A motor nacelle leaves a gap in the upper skin of a drone's port wing. This piece closes it and holds the aft end of the nacelle's lid down. Measure x aft from the aircraft's nose, y from the nacelle's middle and z up from the belly, in mm.

The wing's nose is at x 342.5, z 92. Its upper skin stands at z 109, 116 and 119 at x 366, 392 and 421. The gap is 36.4 wide and ends at x 400. The lid in it is 36 wide, with a flat top at z 108, and ends at x 399. A 2.9 mm tapping screw comes up through lid and beam at x 392, its tip at z 115.

Propeller blades pass overhead, so stay below z 128. Suction is about 8 N. The piece comes off for service. 6,000 a year.

The piece must follow a curved skin, hold a screw thread and stay thin. Injection-moulded PA6-GF30 does all three.

It is a 2.6 mm shell laid on the wing's surface with 0.1 mm of gap, so it tops out near z 122, clear of the blades. In plan it is about 69 mm wide in front and 38 at the back, from about x 338 to 421. It therefore laps onto the skin on both sides of the gap, and it reaches down the wing's nose to z 95.

Ahead of x 363 the skin lies below the lid's top, so the shell cannot pass over it. Up to x 366 it is slotted 36.4 mm wide and straddles the nacelle.

A boss 6.2 mm across at its root reaches down to the lid at z 108. Its blind 2.4 mm pilot gives the screw 7 mm of thread and leaves the outside unbroken. One screw from below then holds both the saddle and the lid's aft end. The slot and outer edges have 1° of draft.

The model, in FreeCAD:

```python
"""Left saddle. x and z are the brief's, but y runs to starboard from the aircraft's centre plane: the port nacelle's middle is at y -341.
The piece is drawn to starboard, at y 341, and mirrored to port at the end."""

import math
import FreeCAD as App
import Part
from FreeCAD import Vector

GLUE = 0.1
WING_Z = 92
WING_LE, WING_LE_SWEEP, WING_TE, WING_TE_SWEEP = 320, 0.066, 647, -0.104
WING_CAMBER, WING_THICK = 0.03, 0.14
FOAM_EDGE = 3  # blunt trailing edges
NACELLE_Y = 341
NACELLE_HALF = 18
NACELLE_HIGH = 32
PILLAR_X = 392
SADDLE, SADDLE_STEP, SADDLE_WALL = [(332, 36), (421, 19)], 366, 2.6  # station and half width
BEAM_Z = WING_Z - NACELLE_HIGH / 2


def foil_height(s, chord, camber, thick, side):
    """Height of a NACA four-digit section over its chord line, at the share s of the chord."""
    mean = camber * (s * (0.8 - s) / 0.16 if s < 0.4 else (0.2 + 0.8 * s - s * s) / 0.36)
    half = 5 * thick * (0.2969 * math.sqrt(s) - 0.126 * s - 0.3516 * s ** 2 + 0.2843 * s ** 3 - 0.1036 * s ** 4)
    return chord * mean + side * (chord * half + FOAM_EDGE / 2 * s)


def foil(nose, chord, camber, thick, grow=0.0):
    """The outline of an aerofoil; grow lays a skin of that thickness on it."""
    edges, tails = [], []
    for side in (1, -1):
        def spot(s):
            return nose + Vector(s * chord, 0, foil_height(s, chord, camber, thick, side))

        points = [spot(0) - Vector(grow, 0, 0)]
        for s in [(k / 12) ** 2 for k in range(1, 13)]:
            along = (spot(s) - spot(s - 1e-5)).normalize()
            points.append(spot(s) + Vector(-along.z, 0, along.x) * (side * grow))
        curve = Part.BSplineCurve()
        curve.interpolate(Points=points, Parameters=[float(k) for k in range(13)])
        edges.append(curve.toShape())
        tails.append(points[-1])
    return Part.Wire([edges[0], Part.LineSegment(tails[0], tails[1]).toShape(), edges[1]])


def wing_foil(y, grow=0.0):
    nose = WING_LE + WING_LE_SWEEP * y
    return foil(Vector(nose, y, WING_Z), WING_TE + WING_TE_SWEEP * y - nose, WING_CAMBER, WING_THICK, grow)


def wing_skin(grow, half=45):
    """The wing round the nacelle, thicker by grow."""
    return Part.makeLoft([wing_foil(NACELLE_Y + y, grow) for y in (-half, half)], True)


def tapered_block(ends, z, high, taper):
    """A block about the nacelle's middle, from the station and half width of its two ends; taper narrows it upwards."""
    (front, wide), (back, narrow) = ends
    slope = (narrow - wide) / (back - front)
    wires = []
    for inset, level in ((0, z), (high * math.tan(math.radians(taper)), z + high)):
        x1, x2 = front + inset, back - inset
        w1, w2 = [wide + slope * (x - front) - inset * math.hypot(1, slope) for x in (x1, x2)]
        wires.append(Part.makePolygon([
            Vector(x1, NACELLE_Y - w1, level),
            Vector(x2, NACELLE_Y - w2, level),
            Vector(x2, NACELLE_Y + w2, level),
            Vector(x1, NACELLE_Y + w1, level),
            Vector(x1, NACELLE_Y - w1, level),
        ]))
    return Part.makeLoft(wires, True, True)


def make_right_saddle():
    front = SADDLE[0][0]
    saddle = wing_skin(SADDLE_WALL + GLUE)
    saddle = saddle.common(tapered_block(SADDLE, WING_Z + 3, 35, 1))
    saddle = saddle.cut(wing_skin(GLUE, 50))
    # straddles the beam
    side = NACELLE_HALF + 0.2
    saddle = saddle.cut(tapered_block([(front - 10, side), (SADDLE_STEP, side)], WING_Z, 35, -1))
    high = 117.2 - (BEAM_Z + NACELLE_HIGH)
    boss = Part.makeCone(6.2 / 2, 6.2 / 2 - high * math.tan(math.radians(1)), high,
                         Vector(PILLAR_X, NACELLE_Y, 117.2), Vector(0, 0, -1))
    saddle = saddle.fuse(boss).removeSplitter()
    return saddle.cut(Part.makeCylinder(2.4 / 2, 116.2 - WING_Z, Vector(PILLAR_X, NACELLE_Y, WING_Z)))


piece = make_right_saddle()

result = piece.mirror(Vector(0, 0, 0), Vector(0, 1, 0))
Part.show(result)
```
